We need one utensil for soup and solid food, stored on top of a lunch box: 200,000 a year, at least 110 mm long.

It lies in a well whose floor measures 76 x 144. Datum: the middle of that floor, with the handle pointing toward minus. A saddle 10 wide and 6 high stands at -18. At -4, two springy clips, 8 long, hold the handle's edges; their faces are 14.5 apart, and small barbs close over the edges 9 above the floor. A cover lies 11.8 above the floor. A finger must be able to get under the handle.

In use, expect about 3 N at the tips, with the hand 80 mm behind them. It meets lips, 90 °C food and the dishwasher.

Hot food and a light load suit PP, injection moulded from a gate at the handle's end, so that melt runs from the thick handle into the thinner bowl.

The clips fix the handle at 14.5 mm wide, and the saddle puts its underside 6 mm above the floor, which leaves room for a finger. At 3 mm thick it sees 3 x 80 = 240 N mm at the hand, about 11 MPa, well below PP's yield.

From there the blank sinks into a bowl 34 mm wide that nearly touches the floor and holds about 3 ml. It rises again to four tines 6 to 8 mm long, short enough not to spoil the spoon. Their tips have 0.7 mm radii in plan and all long edges are rounded by 0.5 mm, for the mouth. Overall it is 123 mm long, with a 5 mm hole near the handle's end.

The model, in FreeCAD:

```python
"""Spork."""

import math

import FreeCAD as App
import Part
from FreeCAD import Vector

WELL_DEPTH = 8.5
SPORK_END, HANDLE_W, HOLE_D, HOLE_Y, NECK_Y = -65, 14.5, 5, -58.5, 4
SPORK_SIDE = [(9, 15), (14, 26), (17, 38), (15.5, 48), (11.3, 57)]
TINES, TIP_R, ROOT_R = [(7.8, 47.5), (4.2, 59.5), (0, 47.5)], 0.7, 1.1
DISH_HALF, SPORK_EDGE_R = 19, 0.5
DISH = [*[(y, 6, 2, 3) for y in range(-66, 0, 9)],
        (6, 6, 5, 3), (15, 4, 14, 2.8), (24, 1, 15, 2.3), (33, 0.1, 11, 2), (42, 3, 7, 2.1), (51, 8.2, 1, 1.8),
        (60, 9.5, 0.5, 1.2), (69, 9.5, 0.5, 1.2)]

# Dished blank: a thick handle that sinks into a thin, deep bowl
sections = []
for y, z, rise, thick in DISH:
    below, above = [
        [Vector(-DISH_HALF, y, h + rise), Vector(0, y, h - rise), Vector(DISH_HALF, y, h + rise)]
        for h in (z, z + thick)
    ]
    lower, upper = Part.BezierCurve(), Part.BezierCurve()
    lower.setPoles(below)
    upper.setPoles(above[::-1])
    sections.append(Part.Wire([
        lower.toShape(),
        Part.makeLine(below[-1], above[-1]),
        upper.toShape(),
        Part.makeLine(above[0], below[0]),
    ]))
blank = Part.makeLoft(sections, True, False, False, 8)

x = HANDLE_W / 2
spline = Part.BSplineCurve()
spline.interpolate(
    Points=[Vector(px, py, 0) for px, py in [(x, NECK_Y), *SPORK_SIDE]],
    InitialTangent=Vector(0, 1, 0),
    FinalTangent=Vector(-1, 2, 0),
)
side = spline.toShape()

# Outer tip: the circle of TIP_R that touches both the curved side and the straight flank
root = Vector(*TINES[0], 0)
flank = (Vector(*SPORK_SIDE[-1], 0) - root).normalize()
inward = Vector(flank.y, -flank.x, 0)
start, end = side.FirstParameter, side.LastParameter
low, high = start, end
for _ in range(60):
    touch = (low + high) / 2
    shoulder = side.valueAt(touch)
    tangent = side.tangentAt(touch)
    center = shoulder + Vector(-tangent.y, tangent.x, 0) * TIP_R
    if (center - root).dot(inward) > TIP_R:
        low = touch
    else:
        high = touch
flank_top = center - inward * TIP_R
crown = center + ((shoulder - center) + (flank_top - center)).normalize() * TIP_R
curves = [spline.toShape(start, touch), Part.Arc(shoulder, crown, flank_top).toShape()]

tines = [
    flank_top,
    *[Vector(px, py, 0) for px, py in TINES],
    *[Vector(-px, py, 0) for px, py in reversed(TINES[:-1])],
    Vector(-flank_top.x, flank_top.y, 0),
]

# Straight flanks with rounded roots and tips
tine_edges = []
last = tines[0]
radii = [ROOT_R, TIP_R, ROOT_R, TIP_R, ROOT_R]
for before, corner, after, radius in zip(tines, tines[1:], tines[2:], radii):
    back = (before - corner).normalize()
    ahead = (after - corner).normalize()
    half_angle = back.getAngle(ahead) / 2
    setback = radius / math.tan(half_angle)
    arc_start = corner + back * setback
    arc_mid = corner + (back + ahead).normalize() * (radius / math.sin(half_angle) - radius)
    arc_end = corner + ahead * setback
    tine_edges.append(Part.makeLine(last, arc_start))
    tine_edges.append(Part.Arc(arc_start, arc_mid, arc_end).toShape())
    last = arc_end
tine_edges.append(Part.makeLine(last, tines[-1]))

outline = Part.Wire([
    Part.Arc(
        Vector(-x, SPORK_END + x, 0), Vector(0, SPORK_END, 0), Vector(x, SPORK_END + x, 0)
    ).toShape(),
    Part.makeLine(Vector(x, SPORK_END + x, 0), Vector(x, NECK_Y, 0)),
    *curves,
    *tine_edges,
    *[curve.mirror(Vector(0, 0, 0), Vector(1, 0, 0)) for curve in reversed(curves)],
    Part.makeLine(Vector(-x, NECK_Y, 0), Vector(-x, SPORK_END + x, 0)),
])
outline.translate(Vector(0, 0, -2 * WELL_DEPTH))
plan = Part.Face(outline).extrude(Vector(0, 0, 4 * WELL_DEPTH))
plan = plan.cut(Part.makeCylinder(HOLE_D / 2, 4 * WELL_DEPTH, Vector(0, HOLE_Y, -2 * WELL_DEPTH)))
spork = blank.common(plan)

broad_faces = sorted(spork.Faces, key=lambda face: face.Area)[-2:]
spork = spork.makeFillet(SPORK_EDGE_R, [edge for face in broad_faces for edge in face.Edges])

result = spork
Part.show(result)
```
